Dirt box of a robot vacuum. The user lifts it straight up out of the robot; a docking station also sucks it empty.

Datum: floor under the robot's centre; x right, y forward, z up, in mm.
- Deck opening: x −30.5 to 96.5, y −104.5 to −23.5, right rear corner cut off by 24 × 17. Ledge below at z 15.5.
- Separate lid on the rim at z 70.6. Its barbs, 12 wide, catch in the front and rear walls at x 45, z 58.5.
- Front seals: dirt inlet x 23.5 to 70.5, z 24.5 to 50.5; emptying port x −14 to 12, z 54 to 65.4.
- Left seal, to the fan: frames y −97 to −50, z 24.5 to 55.
- The inlet and fan seals lean 1°, toward the box at the bottom.
- Bought filter, 96 × 53 × 10, upright, changed from above.
- At least 300 ml for dirt, its level visible.
- Up to 20 kPa suction; washed in water.
- 60,000 a year.

The level must show, and the box is handled and washed, so it is clear ABS, injection moulded with 2 mm walls. Under 20 kPa the floor, the largest panel, sees about 0.52 × 0.02 × 76²/2² = 15 MPa, well within ABS.

All sides taper 1°. That matches the leaning seals, so the foam is squeezed evenly, and less and less as the box rises. It is squeezed by 0.9 mm at the inlet and 1.2 mm at the fan, though, and 10 mm of lift frees only 10 × tan 1° = 0.17 mm, so the walls rub on it, ever more lightly, until the bottom has passed. A 1.5 mm chamfer round the bottom leads it back in.

The filter slides into two moulded channels across the back. It stands 4.5° aslant, so the clean space behind it widens toward the outlet in the left wall. One channel joins that wall, so air can't pass round the filter's end. In front of it remain about 340 ml.

A wall behind the inlet, up to z 48, keeps dirt from falling back when the fan stops. Slides in the mould form the inlet, port, outlet and the two catch windows.

The model, in build123d:

```python
"""Bin. The dam behind the inlet keeps the dirt in; the filter stands across the whole back."""

import math
from build123d import *

THIN = 2  # covers and small housings
DRAFT, SLIGHT = 1, 0.6  # degrees; the second on deep walls, bores and seats
SIDES = (1, -1)  # right, left


def polar(r, angle, about=(0, 0)):
    return about[0] + r * math.cos(math.radians(angle)), about[1] + r * math.sin(math.radians(angle))


ROLLER_Y, ROLLER_R = 15, 20
TUNNEL_R = ROLLER_R + 1.2
CARRIER_PIVOT = (66, ROLLER_R)
THROAT_X, THROAT_Z = (24, 70), (25, 40)
SHIELD_R = 79  # about the carrier's pivot
BIN_X, BIN_Y, BIN_Z = (-30, 96), (-104, -24), (15.5, 70.6)
BIN_CORNER = (24, 17)
BIN_DRAFT, BIN_LEAD_IN = 1, 1.5
BIN_CATCH_X, BIN_CATCH_Z, BIN_CATCH_W = 45, 58.5, 12
FILTER_L = 96
FILTER_T = 10
FILTER_FRAME = 3
FILTER_AT = Location((28, -88, 0), -4.5)  # aslant, so that the clean side widens toward the outlet
BIN_OUTLET = ((-97, -79.5), (24.5, 55))
PORT_X = -62
PORT_Y = (118, 150)
DUCT_PATH = [(-1, -20), (-1, -2), (PORT_X, 102), (PORT_X, PORT_Y[1])]
DUCT_Z = (50, 67.2)
SIDE = Plane.YZ  # sketches of (y, z), heights along x
FACE = Plane((0, 0, 0), (1, 0, 0), (0, -1, 0))  # sketches of (x, z), heights along -y


def poly(points, r=0):
    """A polygon; r rounds all its corners, or each by its own radius."""
    points = [tuple(p) for p in points]
    radii = r if isinstance(r, (list, tuple)) else [r] * len(points)
    turning = sum(a[0] * b[1] - a[1] * b[0] for a, b in zip(points, points[1:] + points[:1]))
    with BuildSketch() as sketch:
        Polygon(*(points if turning > 0 else points[::-1]), align=None)
        for corner, radius in zip(points, radii):
            if radius:
                fillet(sketch.vertices().sort_by_distance((*corner, 0))[0], radius)
    return sketch.face()


def rect(x, y, r=0):
    (x0, x1), (y0, y1) = sorted(x), sorted(y)
    return poly([(x0, y0), (x1, y0), (x1, y1), (x0, y1)], r)


def span(middle, width):
    return middle - width / 2, middle + width / 2


def grown(limits, by):
    return min(limits) - by, max(limits) + by


def lane(path, width, r=0):
    """A strip of even width along a path, its bends rounded to r at the middle."""
    ways = [math.atan2(b[1] - a[1], b[0] - a[0]) for a, b in zip(path, path[1:])]
    left, right, turns = [], [], []
    for point, come, go in zip(path, ways[:1] + ways, ways + ways[-1:]):
        turn = math.remainder(go - come, math.tau)
        reach, across = width / 2 / math.cos(turn / 2), math.degrees(come + turn / 2) + 90
        left.append(polar(reach, across, point))
        right.append(polar(-reach, across, point))
        turns.append(math.copysign(1, turn) if r and abs(turn) > 1e-6 else 0)
    radii = [t and r + t * width / 2 for t in turns] + [t and r - t * width / 2 for t in turns[::-1]]
    return poly(right + left[::-1], radii)


def prism(outline, root, tip, draft=DRAFT, on=Plane.XY):
    """The outline at height root, drawn to height tip and narrowing by the draft."""
    solid = Solid.extrude(outline.face().moved(Location((0, 0, root))), (0, 0, tip - root))
    if draft:
        flanks = [face for face in solid.faces() if abs(face.normal_at().Z) < 0.5]
        solid = solid.draft(flanks, Plane((0, 0, root), z_dir=(0, 0, tip - root)), draft)
    return solid.moved(on.location)


def pad(outlines, root, tip, draft=DRAFT, on=Plane.XY, mode=Mode.ADD):
    outlines = outlines if isinstance(outlines, list) else [outlines]
    add([prism(outline, root, tip, draft, on) for outline in outlines], mode=mode)


def pocket(outlines, mouth, bottom, draft=DRAFT, on=Plane.XY):
    pad(outlines, mouth, bottom, draft, on, Mode.SUBTRACT)


CARRIER_LIFT = math.degrees(math.asin((DUCT_Z[0] - ROLLER_R - TUNNEL_R - THIN) / (CARRIER_PIVOT[0] - ROLLER_Y)))


def swung(r, angle):
    """(y, z) behind the carrier's pivot, that many degrees above it."""
    return polar(r, 180 - angle, CARRIER_PIVOT)


def swing_to(z, r=SHIELD_R):
    return math.degrees(math.asin((z - CARRIER_PIVOT[1]) / r))


FRAME_BORE = (grown(THROAT_X, 0.5), (THROAT_Z[0] - 0.5, swung(SHIELD_R, swing_to(THROAT_Z[1]) + CARRIER_LIFT)[1] + 0.5))  # the dirt inlet: the robot's suction throat, on a carrier that swings about its pivot, always stays within it


def frame_outline(by=0):
    return rect(*[grown(v, by) for v in FRAME_BORE], 2 + by)


DUCT_X = DUCT_PATH[0][0]


def bin_outline(by=0, front=0):
    (x0, x1), (y0, y1) = grown(BIN_X, by), grown(BIN_Y, by)
    corner = [(x1 - BIN_CORNER[0] - 0.7 * by, y0), (x1, y0 + BIN_CORNER[1] + 0.47 * by)]
    return poly([(x0, y0), *corner, (x1, y1 + front), (x0, y1 + front)], [max(r + by, 1.5) for r in (2.5, 8, 8, 6, 4)])


def bin_front_windows():
    return [prism(window, -BIN_Y[1] - 4, -BIN_Y[1] + 3.2, 0, FACE) for window in (frame_outline(), rect(*BIN_PORT, 2))]


def catch_window(way):
    """Where the lid's barb enters the front wall (1) or the rear wall (-1)."""
    wall = BIN_Y[way > 0]
    return prism(rect(span(BIN_CATCH_X, BIN_CATCH_W + 0.4), (BIN_CATCH_Z - 2.8, BIN_CATCH_Z + 0.05)), -wall - 4 * way, -wall + 2.6 * way, 0, FACE)


def bin_side_window():
    return prism(rect(*BIN_OUTLET, 3), BIN_X[0] - 4, BIN_X[0] + 3.2, 0, SIDE)


def filter_rails(width):
    """A channel for each end of the filter; the left one is tied to the bin's wall."""
    x, y = FILTER_L / 2 + 1.25, FILTER_T / 2 + 1.25
    paths = [[(side * (x - 4.5), -y), (side * x, -y), (side * x, y), (side * (x - 4.5), y)] for side in SIDES] + [[(-x, y), (-x - 12, y)]]
    return [lane(path, width).moved(FILTER_AT) for path in paths]


def filter_ledge(short, height=0):
    """Suction presses the filter's gasket on it, along the bin's floor. The lid, a separate part, has a like one; the height serves that one, to keep it in one plane with the drafted rails."""
    return rect(span(0, FILTER_L - 2 * short), span(-FILTER_T / 2 - 0.85 - height * math.tan(math.radians(SLIGHT)), 1.6)).moved(FILTER_AT)


BIN_PORT = (span(DUCT_X, 26), (DUCT_Z[0] + 4, DUCT_Z[1] - 1.8))

floor = BIN_Z[0] + THIN
dam = [(THROAT_X[0] - 4, BIN_Y[1] - 2), (THROAT_X[0] - 4, BIN_Y[1] - 17), (THROAT_X[1] + 4, BIN_Y[1] - 17), (THROAT_X[1] + 4, BIN_Y[1] - 2)]
with BuildPart() as box:
    pad(bin_outline(), BIN_Z[1], BIN_Z[0], BIN_DRAFT)
    chamfer(box.faces().sort_by(Axis.Z)[0].edges(), BIN_LEAD_IN)  # slips past the seals
    pocket(bin_outline(-THIN), BIN_Z[1], floor, BIN_DRAFT)
    pad(lane(dam, 2.1, 5), floor, THROAT_Z[1] + 8, SLIGHT)
    add([prism(rail, floor, BIN_Z[1], SLIGHT) & prism(bin_outline(-1), BIN_Z[1], floor, BIN_DRAFT) for rail in filter_rails(2.4)])
    pad(filter_ledge(2), floor, floor + FILTER_FRAME, 0)
    add([*bin_front_windows(), bin_side_window(), catch_window(1), catch_window(-1)], mode=Mode.SUBTRACT)

result = box.part
```
